A toy forklift's mast stands on the front of this piece and its deck joins the back, with the two faces 7 mm apart. All pegs are 2.8 mm long, 3.45 mm in the core and 3.73 mm over their ribs; measured from the middle of the deck's peg row, the mast's enter from the front 54 mm to either side, at 0, 12 and 24 mm down, and two brackets add one peg each at 60 mm, 12 mm down, while their second pegs occupy the space at 72 mm. From behind come the deck's eight pegs at 6, 18, 30 and 42 mm to either side, and two braces' pegs at 36 mm, 6 and 18 mm down. A stalled lift pushes the mast with 7 N down, 10.8 mm ahead of the middle plane, and 2.5 N forward, 31.5 mm up; a 1 N load hangs 67.5 mm ahead. 20,000 a year, for a 6 mm grid, indoors.

Every peg falls on a 6 mm grid, so the piece becomes a plate of 23 x 5 holes, 140 x 32 x 7 mm. Holes of 3.7 mm let the ribs grip.

About the mast's lowest pegs the stalled lift and the load give 7 x 10.8 + 2.5 x 55.5 + 1 x 67.5 = 282 N mm. Over the 24 mm up to the highest pegs that is 11.7 N, or 5.9 N for each mast side, which the ribs must hold; their grip is to be tested.

ABS is moulded with the edge pegs on the parting line. A rim, a ring round each hole and a 1.2 mm web do the work of a solid plate with less material. The pegs on both short ends stand 6 and 18 mm below the datum. One at 12 mm would run into the bracket's second peg, which passes just outside the plate's end. Eight holes are 5 mm across, all at places that no neighbour uses.

The part in CadQuery (millimetres):

```python
"""Cross plate, from the middle of a lower corner hole: X runs along the plate, Y up, and Z back toward the deck. The middle of the deck's peg row is at X 66, Y 24."""

import cadquery as cq
from math import cos, radians, sin, tan

PITCH = 6
THICK = 7  # of plates and bars
MARGIN = 4  # last hole to edge
HOLE, WAIST = 3.7, 3.61  # a hole's mouths and its middle, in which a shaft turns on its corners (3.46)
BIG_HOLE = 5
RING_WALL, RIM, RELIEF, RELIEF_DRAFT = 0.9, 1, 0.6, 2  # rings and rim stand by the relief over the ribs
WEB, RING_FOOT, RIM_FOOT, POCKET_DRAFT = 1.2, 0.95, 1.3, 1  # the pockets between the rings
PEG_LENGTH, LEAD_IN = 2.8, 0.3
PEG_PLAY = 0.25  # across, between a peg's core and its hole: room for the rows of two blocks to shrink unlike
PEG_CRUSH, PEG_GRIP, CRUSH_RIB = 0.03, 1.2, 0.3
DRAFT = 0.6
MAST_ROWS = 23
MAST_COLUMNS = 5
SLOPE = tan(radians(DRAFT))


def turned(*profile):
    """A solid of revolution about Z, from (radius, z) corners."""
    return cq.Workplane("XZ").polyline(profile).close().revolve(360, (0, 0, 0), (0, 1, 0))


def stud(d, length):
    """A round stud along Z with draft and a lead-in; its root lies a little inside the face that it stands on."""
    tip = d / 2 - SLOPE * length
    return turned((0, -0.2), (d / 2, -0.2), (tip, length - LEAD_IN), (tip - LEAD_IN, length), (0, length))


def peg(hole=HOLE, length=PEG_LENGTH, crush=PEG_CRUSH, grip=PEG_GRIP, play=PEG_PLAY):
    """A stud for a hole of that size. It slips in freely, and its three ribs grip only over the last of the way."""
    crest, sunk = (hole + crush) / 2, hole / 2 - LEAD_IN
    rib = (
        cq.Workplane("XZ")
        .polyline([(sunk, -0.2), (crest, -0.2), (crest, grip), (sunk, grip + 1)])
        .close()
        .extrude(CRUSH_RIB / 2, both=True)
    )
    part = stud(hole - play, length)
    for turn in (90, 210, 330):
        part = part.union(rib.rotate((0, 0, 0), (0, 0, 1), turn))
    return part


def pointing(x, y, angle):
    """A place whose Z axis lies in the XY plane, at that angle from X."""
    return cq.Location(cq.Plane((x, y, 0), (0, 0, 1), (cos(radians(angle)), sin(radians(angle)), 0)))


def copies(part, places):
    """The part at each of those places."""
    return cq.Compound.makeCompound([part.val().moved(place) for place in places])


def waisted(hole):
    """A block's hole, with draft toward both faces."""
    r, h = hole / 2, THICK / 2
    return turned((0, h), (r, h), (r - (HOLE - WAIST) / 2, 0), (r, -h), (0, -h))


CORNERS = [(-1, -1), (1, -1), (1, 1), (-1, 1)]


def ring(hole):
    """What stands round a hole, through the block's whole thickness."""
    top, h = hole / 2 + RING_WALL, THICK / 2
    foot = top + 2 * RELIEF * tan(radians(RELIEF_DRAFT))
    return turned((0, h), (top, h), (foot, h - 2 * RELIEF), (foot, 2 * RELIEF - h), (top, -h), (0, -h))


def pockets(around):
    """The pocket in each face between four places of the grid; around gives the hole at each of them, or None beyond the rim."""
    floor, beyond = THICK / 2 - RELIEF, 2 * (PITCH - MARGIN + RIM_FOOT)
    sketch = cq.Sketch().rect(PITCH, PITCH)
    for (a, b), hole in zip(CORNERS, around):
        sketch = sketch.push([(a * PITCH / 2, b * PITCH / 2)])
        if hole:
            sketch = sketch.rect(hole + 2 * RING_FOOT, 2 * PITCH, angle=45 * a * b, mode="s")
        else:
            sketch = sketch.rect(beyond, beyond, mode="s")
    sketch = sketch.reset().clean()
    pocket = (
        cq.Workplane("XY", origin=(0, 0, -floor))
        .placeSketch(sketch)
        .extrude(floor - WEB / 2, taper=POCKET_DRAFT)
        .val()
    )
    return [pocket, pocket.mirror("XY")]


def block(outline, holes, pegs, big=()):
    """A block: a rim, a ring round each hole, pockets between the rings, and pegs on the parting line. Holes are in pitches."""
    size = {hole: BIG_HOLE if hole in big else HOLE for hole in holes}
    rings = {
        d: [cq.Location((i * PITCH, j * PITCH, 0)) for i, j in holes if size[i, j] == d]
        for d in sorted(set(size.values()))
    }
    between = sorted({(i + a / 2, j + b / 2) for i, j in holes for a, b in CORNERS})
    around = {(i, j): tuple(size.get((i + a / 2, j + b / 2)) for a, b in CORNERS) for i, j in between}

    part = (
        cq.Workplane("XY")
        .polyline(outline)
        .close()
        .extrude(THICK / 2, taper=DRAFT)
        .mirror("XY", union=True)
        .union(copies(peg(), [pointing(*p) for p in pegs]))
    )
    relief = (
        cq.Workplane("XY", origin=(0, 0, -THICK / 2))
        .polyline(outline)
        .close()
        .offset2D(-RIM, "intersection")
        .extrude(RELIEF, taper=RELIEF_DRAFT)
    )
    part = part.cut(relief).cut(relief.mirror("XY"))
    for d, places in rings.items():
        part = part.union(copies(ring(d), places), clean=False)
    for d, places in rings.items():
        part = part.cut(copies(waisted(d), places), clean=False)

    shapes = {near: pockets(near) for near in set(around.values()) if near.count(None) < 3}
    hollows = [
        pocket.moved(cq.Location((i * PITCH, j * PITCH, 0)))
        for (i, j), near in around.items()
        if near in shapes
        for pocket in shapes[near]
    ]
    return part.cut(cq.Compound.makeCompound(hollows), clean=False)


MAST_BIG_HOLES = [(i, j) for i in (5, 11, 17) for j in (0, 4)] + [(0, 2), (22, 2)]
long = MAST_ROWS
wide = MAST_COLUMNS
big = MAST_BIG_HOLES

x1, y1 = (long - 1) * PITCH + MARGIN, (wide - 1) * PITCH + MARGIN
odd = range(1, wide, 2)
pegs = [(i * PITCH, y1, 90) for i in range(0, long, 2)] + [(i * PITCH, -MARGIN, -90) for i in range(1, long, 2)]
pegs += [(x1, j * PITCH, 0) for j in odd] + [(-MARGIN, j * PITCH, 180) for j in odd]

result = block(
    [(-MARGIN, -MARGIN), (x1, -MARGIN), (x1, y1), (-MARGIN, y1)],
    [(i, j) for i in range(long) for j in range(wide)],
    pegs,
    big,
)
```
